Fixed half of the joint where a drone's rotor arm comes off its boom.
- Datum: the break plane and the boom's axis.
- Inboard: goes into the boom tube, 64.3 mm in bore.
- Outboard: the arm's sleeve slides over it. The sleeve's bore is 60 mm for the first 52 mm, then 53 mm up to 62 mm. A slot 5.05 mm wide, below and 5 mm out, takes a pin that stops rotation.
- Wing bolt: M6 from above, 33 mm inboard, under a 12 mm spacer that ends 31 mm above the axis. A payload's M6 screw comes from below at the same place.
- Two latches, one each side: thread-forming screws of 2.9 mm, 7 and 19 mm inboard.
- A connector, 49.2 mm in diameter and 21 mm long, sits in the outer end; its cables run inboard.
- Load: rotor thrust of 186 N, 512 mm out; 700 N on the wing bolt.
- 400 a year.

Nearly every face is round about one axis, so it is turned from thick aluminium tube, with the holes drilled in a jig.

The arm bends the joint with 95 N m. Only two short lands of the sleeve bear, about 52 mm apart, so the outer one takes some 1,810 N and the inner one, less by the thrust, some 1,620 N. The lands here are 59.95 and 52.95 mm in diameter, 0.05 mm under the bores. The step lets the arm slide freely until the last 10 mm. Even at the thin part of the spigot, with a 1.7 mm wall, the stress is about 25 MPa.

Inboard, 41 mm of 64 mm diameter is bonded into the tube. A bulkhead 15 mm long narrows to a 40 mm bore, which passes the cables and gives both M6 screws 11 to 12 mm of metal. A flat seats the wing's spacer. Between bulkhead and spigot the bore widens to 57 mm, which saves 41 g and leaves 3.5 mm for the latch screws.

CAD program (build123d, mm):

```python
"""Boom coupling. Bonded into the mid tube. The arm's sleeve slides over its two lands; the wing's bolt goes into the bulkhead from above, a payload's from below."""

from build123d import *

WING_Y, WING_Z = -20, 620  # leading edge of the centre section
WING_BOLT_Y = (45, 245)
FOOT_SEAT_Z = -2
FOOT_D = 12
FOOT_H = 17
BOOM_Z = 570
BOOM_BREAKS = (-8, 258)
COUPLING_D, COUPLING_BORE, COUPLING_IN, COUPLING_OUT, BULKHEAD_T, BULKHEAD_BORE, UNDERCUT = 64, 49.5, 41, 62, 15, 40, (57, -2)
LANDS, LAND_W, LAND_PLAY = (60, 53), 10, 0.05  # the arm's sleeve bears on the spigot at its root and at its tip
CLOCK_AT = 5
CLOCK_PIN = (5, 10)
LATCH_SCREWS, PILOT = (-7, -19), 2.4  # along the arm from its break
CUT = Mode.SUBTRACT


def peg(d, a, b, mode=Mode.ADD):
    """A round boss from point a to point b."""
    way = Vector(b) - Vector(a)
    add(Solid.make_cylinder(d / 2, way.length, Plane(a, z_dir=way)), clean=mode == Mode.ADD, mode=mode)


def bore(d, a, b):
    peg(d, a, b, CUT)


def holes(d, spots, z0, z1):
    """A pattern of holes along z."""
    add([Solid.make_cylinder(d / 2, z1 - z0, Plane((x, y, z0))) for x, y in spots], mode=CUT)


def block(xs, ys, zs, r=0, mode=Mode.ADD, axis=Axis.Z):
    """A pad or pocket between these limits, its edges along the axis rounded by r."""
    xs, ys, zs = sorted(xs), sorted(ys), sorted(zs)
    box = Solid.make_box(xs[1] - xs[0], ys[1] - ys[0], zs[1] - zs[0], Plane((xs[0], ys[0], zs[0])))
    add(box.fillet(r, box.edges().filter_by(axis)) if r else box, mode=mode)


def turned(profile, axis=Axis.Z, mode=Mode.ADD):
    """Revolves (radius, length) points about z or y."""
    points = [(r, 0, h) if axis == Axis.Z else (r, h, 0) for r, h in profile]
    add(Solid.revolve(Face(Wire.make_polygon(points)), 360, axis), mode=mode)


BOOM_BOLT = BOOM_BREAKS[0] - WING_Y - WING_BOLT_Y[0]  # along the arm from its break
RAIL_Z = WING_Z + FOOT_SEAT_Z - FOOT_H

r, inner, step = COUPLING_D / 2, COUPLING_BORE / 2, BULKHEAD_T - COUPLING_IN
root, tip = ((d - LAND_PLAY) / 2 for d in LANDS)
with BuildPart() as coupling:
    turned([(BULKHEAD_BORE / 2, -COUPLING_IN), (r - 0.5, -COUPLING_IN), (r, 0.5 - COUPLING_IN), (r, 0), (root, 0), (root, LAND_W - 1.5), (root - 0.6, LAND_W), (tip, LAND_W),
            (tip, COUPLING_OUT - 1.5), (tip - 0.6, COUPLING_OUT), (inner, COUPLING_OUT), (inner, UNDERCUT[1]), (UNDERCUT[0] / 2, UNDERCUT[1]), (UNDERCUT[0] / 2, step), (BULKHEAD_BORE / 2, step)], Axis.Y)
    block((-r, r), (-COUPLING_IN, BOOM_BOLT + FOOT_D / 2 + 0.5), (RAIL_Z - BOOM_Z, r), mode=CUT)
    holes(6, [(0, BOOM_BOLT)], -r, r)  # M6
    holes(CLOCK_PIN[0] - 0.02, [(0, CLOCK_AT)], -r, 0)
    for y in LATCH_SCREWS:
        bore(PILOT, (-r - 1, y, 0), (r + 1, y, 0))

result = coupling.part
```
